- Sliding seal round the warm end of a cold head's displacer. It makes the helium go through the regenerator instead of past it.
- Runs in a honed bore of 45 mm in soft 304L, which must not be scored.
- Sits on the displacer in a groove 4 mm long with a 38 mm floor. The groove's side walls are 44.4 and 44.6 mm across. One wall unscrews.
- An O-ring of 38 mm bore and 3 mm cord lies on the floor and presses the seal outward.
- Stroke 25 mm at 72 cycles a minute, for 10,000 hours. Drive torque is scarce, so friction must be low.
- Dry helium at room temperature. No oil or grease, which would freeze in the regenerator. Pressure across the seal is only the regenerator's flow loss.
- 300 a year, plus spares.

In 10,000 hours the seal slides 43.2 million x 50 mm = 2,160 km without oil. That calls for PTFE. A filling of 20 percent aromatic polyester slows its wear and, unlike glass fibre, doesn't score soft stainless steel.

It is a plain, unsplit ring, 45 mm outside and 43 mm inside. Since one groove wall unscrews, it needs no slit, and so has no gap to leak.

The 1 mm wall leaves (43 - 38) / 2 = 2.5 mm for the 3 mm O-ring, a squeeze of 17 percent. That is enough to hold the ring against the bore and follow its wear, with little friction. The ring also reaches 0.7 mm behind the lower groove wall, so it can't slip into the gap beside the displacer.

At 3.9 mm long it has 0.1 mm of play in the groove and stays free to move outward. It is turned from tube, which wastes less PTFE than rod.

The model, in CadQuery:

```python
"""First seal."""

import cadquery as cq

PLAY = 0.05
BORE_1 = 45
CAP_LAND = 38
SEAL_1_L = 4

d = BORE_1
inside = CAP_LAND + 5
length = SEAL_1_L - 2 * PLAY

result = cq.Workplane("XY").circle(d / 2).circle(inside / 2).extrude(length)
```
